Users click this cover onto a centrifuge rotor by hand and want to see the tubes through it; it spins along at 14,500 rpm and is wiped with 70% ethanol, never autoclaved. Heights in mm start at the rotor's seat, a step inside a rim of 85.2 bore and 2 depth: the tube caps' hinges reach radius 40.3 at 2.5, the rotor nut ends at 5.5, and from it rises a stud of 5 diameter with a neck from 10.7 to 13.35, which a catch inside a separate knob grips. The knob, 29.5 outside, 25.9 inside and 10.5 high, has to stand on the cover at 11, under a lid whose ceiling is at 26 near the axis. Yearly need: 3,000.

Clear, tough and only wiped: that points to polycarbonate, injection-moulded with an even 1.5 mm wall. Its edge runs at 0.0425 × 1,518 = 64 m/s, where a free ring carries 1,200 × 64² = 5 MPa, far below the yield of PC at about 60 MPa.

The rim is 84.9 mm across, 0.15 mm clear of the rotor's rim all round, and its inside passes the caps' hinges by about 0.5 mm. The crown stands 14 mm above the seat, but its middle is sunk 3 mm to carry the knob at the height of the stud's neck and keep it low under the lid.

A boss below the middle guides the cover on the stud with a 5.3 mm bore. That bore is 5 mm long, more than the 2.65 mm neck, so the boss cannot drop into the neck and tilt; a flared mouth finds the stud. Four 2 mm pegs centre the knob for welding.

CAD program (FreeCAD, mm):

```python
"""Rotor cover, upright as in use. The rotor's seat, from which the brief counts heights, lies at z = 108."""

import math

import FreeCAD as App
import Part
from FreeCAD import Vector

COVER_SEAT_R = 42.6
COVER_SEAT_Z = 108
STUD_D = 5
COVER_T, COVER_TOP, COVER_GUIDE = 1.5, 122, 5
KNOB_Z = 119
KNOB_D = 29.5
KNOB_T = 1.8


def cover_form(inset=0):
    r, top, floor = COVER_SEAT_R - 0.15 - inset, COVER_TOP - inset, KNOB_Z - inset
    points = [Vector(x, 0, z) for x, z in (
        (0, COVER_SEAT_Z), (r, COVER_SEAT_Z), (r - 0.8, top),
        (22 + 0.3 * inset, top), (18 + 0.3 * inset, floor), (0, floor))]
    edges = []
    start = points[0]
    corner = points[1]
    edges.append(Part.LineSegment(start, corner).toShape())
    start = corner
    for k, radius in ((2, 9 - inset), (3, 4 - inset), (4, 2 + inset)):
        corner = points[k]
        a = (points[k - 1] - corner).normalize()
        b = (points[k + 1] - corner).normalize()
        half_angle = a.getAngle(b) / 2
        length = radius / math.tan(half_angle)
        arc_start = corner + a * length
        arc_mid = corner + (a + b).normalize() * (radius / math.sin(half_angle) - radius)
        arc_end = corner + b * length
        edges.append(Part.LineSegment(start, arc_start).toShape())
        edges.append(Part.Arc(arc_start, arc_mid, arc_end).toShape())
        start = arc_end
    edges.append(Part.LineSegment(start, points[5]).toShape())
    edges.append(Part.LineSegment(points[5], points[0]).toShape())
    half = Part.Face(Part.Wire(edges))
    return half.revolve(Vector(0, 0, 0), Vector(0, 0, 1), 360)


cover = cover_form().cut(cover_form(COVER_T))

# a guide longer than the stud's neck keeps the cover centred while it is pushed on
guide_base = Vector(0, 0, KNOB_Z - COVER_GUIDE)
cover = cover.fuse(Part.makeCone(STUD_D / 2 + 1.5, STUD_D / 2 + 1.6, COVER_GUIDE, guide_base))
cover = cover.cut(Part.makeCone(STUD_D / 2 + 0.75, STUD_D / 2, 0.75, guide_base))
cover = cover.cut(Part.makeCylinder(STUD_D / 2 + 0.15, COVER_GUIDE + 2, guide_base - Vector(0, 0, 1)))

# pegs that centre the knob for welding
peg_r = KNOB_D / 2 - KNOB_T - 1.2
pegs = []
for k in range(4):
    angle = math.radians(45 + 90 * k)
    pegs.append(Part.makeCylinder(1, 1.2, Vector(peg_r * math.cos(angle), peg_r * math.sin(angle), KNOB_Z)))
cover = cover.multiFuse(pegs).removeSplitter()

result = cover
Part.show(result)
```
